- Needed: 40,000 a year, for indoor toys.
- Covers the end of a turning shaft in the pole of a 60 mm drive ball, and turns with it. Light from lamps inside should reach it.
- Datum: ball centre, z outward along the shaft.
- Wheel hub below: flat seat at z = 19.8, out to radius 9, with a centring ring of radius 5.7 up to z = 20.8.
- Shaft: radius 1.5, ends at z = 25. Its clip has radius 3 and ends at z = 23.9.
- Dome above, fitted after the cap: round opening of radius 5.6 between z = 25.3 and 26.6; its underside is flat out to radius 8.
- The cap must stay inside the ball's surface at z = 30, and must not come out toward a child.
- Thumb push: 30 N.

The dome goes on after the cap, so it can hold it without glue or a snap. A shoulder at z = 25.1, out to radius 7, lies under the dome's edge with 0.2 mm of play. The visible button, radius 5.5 at its top, stands through the opening with 0.06 to 0.08 mm around it, since its draft widens it to 5.54 at the shoulder.

A skirt below the shoulder stands on the hub and fits over its ring, which centres the cap. A thumb push of 30 N steps out from the button's wall to this skirt through the shoulder, 1.3 mm thick. Over that step of 1.4 mm, on a ring 35 mm round, it bends the shoulder to about 4 MPa; polycarbonate yields at about 60. The skirt then takes the push onto about 53 mm² of foot, under 1 MPa.

Inside, the cap clears the clip by more than 1 mm and the shaft's end by 2.2 mm. The top is slightly dished, and its highest edge at z = 29.1 stays below the ball's surface.

I mould it in polycarbonate, which passes light and is tough. Walls stay between about 1.2 and 1.5 mm, and the shape draws straight off a core from the foot.

CAD program (build123d, mm):

```python
"""Pole cap. Hides the shaft's end; its shoulder is trapped under the dome."""

from build123d import *

SLACK = 0.2  # room for the tolerances of a stack of mouldings
RECESS_FLOOR = 26.6
CAP_R = 5.5
CAP_TOP = 29.1
BELL_TOP = 19.8


def section(*points):
    """A closed section in the XZ plane. A point with a third value is reached by an arc of that radius, clockwise if positive."""
    with BuildSketch(Plane.XZ) as sketch:
        with BuildLine():
            for a, b in zip(points, points[1:] + points[:1]):
                RadiusArc(a[:2], b[:2], b[2]) if len(b) == 3 else Line(a[:2], b[:2])
        make_face()
    return sketch.sketch


shoulder = RECESS_FLOOR - 1.3 - SLACK
with BuildPart() as cap:
    revolve(section((0, CAP_TOP - 0.7), (CAP_R - 2, CAP_TOP, -9), (CAP_R - 0.6, CAP_TOP), (CAP_R, CAP_TOP - 0.6, 0.6), (CAP_R + 0.04, shoulder), (7, shoulder), (7.08, BELL_TOP),
                    (5.76, BELL_TOP), (5.7, shoulder - 1.3), (CAP_R - 1.2, shoulder - 1.3), (CAP_R - 1.27, CAP_TOP - 1.4), (0, CAP_TOP - 1.9)), Axis.Z)

result = cap.part
```
